A floor bin holds about 90 kg of plastic pellets. Its bottom must let them run out by themselves to the last handful, into a small pot from which they are sucked away.

With the pot's upper edge as datum: the pot is a tube of 60 mm outside and 56 mm inside diameter. On the same axis, 230 mm higher, begins the bin's drum, 478 mm outside and 1.5 mm thick, and both are to be joined to your part without gaps. The square housing round it leaves 531 mm.

Pellets slide on clean sheet steel from about 25 degrees. They must not pick up rust, paint or damp. The full load rests on this part, and it is filled several times a day. Quantity: 20 a year.

It is a cone of stainless steel 304, bare inside, so nothing can rust or flake into the pellets. Between the given diameters and over 230 of height the wall stands at 46 degrees, well above the 25 at which pellets begin to slide.

I spin it from one disc. A rolled cone would have a seam inside, where pellets catch, and a press tool makes no sense for 20 a year. Spinning asks for rounded corners: the inside radius is 3, twice the sheet's 1.5.

At the top the cone ends in a straight collar 15 high with the drum's diameter and thickness, so the two can be butt-welded. The load is no problem there: 900 N on π x 478 x 1.5 = 2250 mm² is 0.4 N/mm². At the bottom a flat foot with a 56 hole lies on the pot's rim, flush with its bore. The foot leaves a flat ring about 4 wide, where a few pellets may stay.

CAD program (FreeCAD, mm):

```python
"""Bin funnel."""

import math

import FreeCAD as App
import Part
from FreeCAD import Vector

SHEET = 2
BIN_LID_D = 490


def size(span):
    return span[1] - span[0]


def spun_wall(foot, rim, high, collar):
    """The outside of a spun funnel as (radius, z): a flat foot, the cone and a straight collar."""
    return [(foot / 2, 0), (rim / 2, high - collar), (rim / 2, high)]


BIN_MOUTH, BIN_FUNNEL_Z, BIN_SHEET = BIN_LID_D - 6 * SHEET, (150, 380), 1.5
POT_D = 60
hole = POT_D - 2 * SHEET
wall = spun_wall(POT_D + 8, BIN_MOUTH, size(BIN_FUNNEL_Z), 15)
t = BIN_SHEET

# Bend centres, shared by the outside and the inside of the sheet
bend = 3 * t
(foot_x, foot_z), (rim_x, rim_z), (top_x, top_z) = wall
slope = math.atan2(rim_z - foot_z, rim_x - foot_x)
foot_bend = Vector(foot_x - bend * math.tan(slope / 2), 0, foot_z + bend)
rim_bend = Vector(rim_x - bend, 0, rim_z + bend * math.tan((math.pi / 2 - slope) / 2))


def skin(radius):
    """One side of the sheet, from the hole to the rim, with this radius in its bends."""
    def on_bend(centre, angle):
        return centre + Vector(math.sin(angle), 0, -math.cos(angle)) * radius

    start = Vector(hole / 2, 0, foot_bend.z - radius)
    a, b, c = [on_bend(foot_bend, angle) for angle in (0, slope / 2, slope)]
    d, e, f = [on_bend(rim_bend, angle)
               for angle in (slope, (slope + math.pi / 2) / 2, math.pi / 2)]
    end = Vector(rim_bend.x + radius, 0, top_z)
    return [
        Part.LineSegment(start, a).toShape(),
        Part.Arc(a, b, c).toShape(),
        Part.LineSegment(c, d).toShape(),
        Part.Arc(d, e, f).toShape(),
        Part.LineSegment(f, end).toShape(),
    ]


outside = skin(bend)
inside = skin(bend - t)
rim_edge = Part.makeLine(Vector(top_x, 0, top_z), Vector(top_x - t, 0, top_z))
hole_edge = Part.makeLine(Vector(hole / 2, 0, t), Vector(hole / 2, 0, 0))
profile = Part.Face(Part.Wire(outside + [rim_edge] + inside[::-1] + [hole_edge]))
shell = profile.revolve(Vector(0, 0, 0), Vector(0, 0, 1), 360)

result = shell
Part.show(result)
```
